- **What it does:** stiffens the corner where a gantry's upright stands on the base rail of a desktop engraver.
- **Where:** the datum is the corner between the rail's top and the upright's front. Both are 20 mm wide profiles with a central slot for M5 slot nuts, usable at any distance.
- **Already in the corner:** a bracket with 28 mm legs, as wide as the profile. Leave it and its screws free.
- **Room:** 90 mm up the upright, where a rod support begins, and 200 mm along the rail. Across, stay within the profile's 20 mm.
- **Load:** 3.3 N m of tilt, taken as if the bracket did nothing.
- **Screw heads:** 8.5 mm across on 9 mm washers, reached square to each profile.
- **Conditions:** room temperature, wood dust.
- **Volume:** 6,000 a year.

The further the brace reaches, the less force it sees. Its legs end at 88 mm, just inside the 90 allowed, with the screws at 79. The diagonal passes 58 mm from the corner, well clear of the bracket, and carries 3,300 / 58 = 57 N.

That is little enough for plastic. The diagonal is a truss with two chords, each 3.4 mm thick and 18 wide at the thinnest, so the stress is 57 / 122 = 0.5 MPa. ABS is moulded to this shape in one shot.

It is moulded on its side. The triangular windows stand on the core, with 0.6° of draft and 0.8 mm corners, and leave webs of about 1.5 mm. Slides form the two feet, which stay flat to sit on the profiles, and the screw holes. Each head sinks into a 10 mm recess and leaves 4 mm of plastic under it. Small core pins from the soles thin the thick feet round the screws.

CAD program (CadQuery, mm):

```python
"""Brace. x runs along the rail and y up the upright."""

import math
import cadquery as cq

M5_HOLE = 5.5
M5_SEAT = 4  # plastic left under a sunk head
DRAFT, DEEP_DRAFT = 1, 0.6
BRACE_LEG, BRACE_FOOT, BRACE_TOE, BRACE_W, BRACE_HOLE, BRACE_RECESS = 88, 20, 8, 18, 79, 10
TRUSS_PITCH, TRUSS_BASE, TRUSS_H, TRUSS_FIRST, TRUSS_BAYS, TRUSS_END = 18, 14.5, 13, -39, 5, 71
SOLE_PINS, SOLE_PIN_PITCH, SOLE_PIN_D, SOLE_PIN_L = (74, 85), 12, 2.4, 6  # each foot is cored from its sole, round the screw
TRUSS_R = 0.8  # the core pins have no sharp corner
X, Y, Z = cq.Vector(1, 0, 0), cq.Vector(0, 1, 0), cq.Vector(0, 0, 1)


def lean(height, angle=DRAFT):
    """How far a drafted wall of this height leans."""
    return height * math.tan(math.radians(angle))


def taper(d, depth, floor, way, angle=DRAFT):
    """The room of a cored hole, d across at its floor, that widens this way out of the piece."""
    return cq.Solid.makeCone(d / 2, d / 2 + lean(depth, angle), depth, floor, way)


BRACE_HEEL = BRACE_LEG - BRACE_FOOT


def brace_blank():
    """The brace's outside, with draft toward +z on all but its two feet."""
    # the legs run on past the feet, which are then cut off square
    return (
        cq.Workplane("XY", origin=(0, 0, -BRACE_W / 2))
        .polyline([
            (BRACE_HEEL + BRACE_TOE, -BRACE_TOE),
            (BRACE_LEG, -BRACE_TOE),
            (BRACE_LEG, BRACE_TOE),
            (BRACE_TOE, BRACE_LEG),
            (-BRACE_TOE, BRACE_LEG),
            (-BRACE_TOE, BRACE_HEEL + BRACE_TOE),
        ])
        .close()
        .extrude(BRACE_W, taper=DEEP_DRAFT)
        .intersect(cq.Workplane("XY").box(2 * BRACE_LEG, 2 * BRACE_LEG, 2 * BRACE_LEG, centered=(False, False, True)))
    )


middle = (BRACE_HEEL + BRACE_LEG + BRACE_TOE) / 4
along = cq.Location((middle, middle, 0), (0, 0, 1), -45)
windows = (
    cq.Sketch()
    .push([
        along * cq.Location((TRUSS_FIRST + k * TRUSS_PITCH / 2, 0, 0), (0, 0, 1), 180 * (k + 1))
        for k in range(-1, 2 * TRUSS_BAYS)
    ])
    .polygon([
        (-TRUSS_BASE / 2, -TRUSS_H / 2),
        (TRUSS_BASE / 2, -TRUSS_H / 2),
        (0, TRUSS_H / 2),
        (-TRUSS_BASE / 2, -TRUSS_H / 2),
    ])
    .reset()
    .push([(TRUSS_END / 2, TRUSS_END / 2)])
    .rect(TRUSS_END, TRUSS_END, mode="i")
    .reset()
    .vertices()
    .fillet(TRUSS_R)
)

brace = brace_blank().cut(
    cq.Workplane("XY", origin=(0, 0, -BRACE_W / 2)).placeSketch(windows).extrude(BRACE_W, taper=DEEP_DRAFT)
)
for leg, up in ((X, Y), (Y, X)):
    screw = leg * BRACE_HOLE
    brace = brace.cut(cq.Workplane(obj=taper(M5_HOLE, M5_SEAT, screw, up)))
    brace = brace.cut(cq.Workplane(obj=taper(BRACE_RECESS, BRACE_FOOT, screw + up * M5_SEAT, up, DEEP_DRAFT)))
    for at in SOLE_PINS:
        for side in (-1, 1):
            floor = leg * at + up * SOLE_PIN_L + Z * (side * SOLE_PIN_PITCH / 2)
            brace = brace.cut(cq.Workplane(obj=taper(SOLE_PIN_D, SOLE_PIN_L, floor, up * -1)))

result = brace
```
